Batteries standing in a row must not slide out at the end of their rack. This bar crosses the end frame between two posts and stops them. From the bar's middle, the posts' notches for it end 377.5 mm away on each side; they are 40.5 mm high. Its outer face is flush with the frame, and blocks may stand as near as 12 mm behind that face.

A person may push or pull its middle with 250 N, square to the frame. The rack is indoors and its end frames are carried by hand, so mass counts. Eight go into a rack, 2400 a year.

The push bends the bar in its thin direction, where only 12 mm is free. A solid 40 x 10 mm flat would be strong enough but weighs 2.4 kg. A flat of the same mass as a tube would be about 3.4 mm thick and would yield.

Flat tube of 40 x 10 x 1.5 mm in S235 weighs 0.8 kg. With free ends the moment is 250 x 0.755 / 4 = 47 N m. Over 430 mm³ that is 110 N/mm², less than half the yield.

It is sawn square at 755 mm and needs no other work. The ends stay open, so that liquid from the pretreatment runs out into the posts.

CAD program (FreeCAD, mm):

```python
"""End guard. Along x, outer face on z = 0; its open ends drain into the uprights."""

import FreeCAD as App
import Part
from FreeCAD import Vector

DEPTH = 825  # over the uprights
UPRIGHT_D = 45
NOTCH_D = 10  # the cross tubes' ends lie flush in notches of the flanges and are welded round them
CROSS_L = DEPTH - 2 * (UPRIGHT_D - NOTCH_D)
GUARD_H = 40
GUARD_D = 10
GUARD_T = 1.5
GUARD_R = 3


def rounded_bar(length, width, height, radius, z):
    """A bar along x, centred in x and y, with its underside at z and its long edges rounded."""
    bar = Part.makeBox(length, width, height, Vector(-length / 2, -width / 2, z))
    long_edges = [e for e in bar.Edges if e.BoundBox.XLength > length / 2]
    return bar.makeFillet(radius, long_edges)


def tube(length, width, height, wall, radius):
    """A rectangular tube along x that lies on the XY plane."""
    outer = rounded_bar(length, width, height, radius, 0)
    inner = rounded_bar(length, width - 2 * wall, height - 2 * wall, radius - wall, wall)
    return outer.cut(inner)


guard = tube(CROSS_L, GUARD_H, GUARD_D, GUARD_T, GUARD_R)

result = guard
Part.show(result)
```
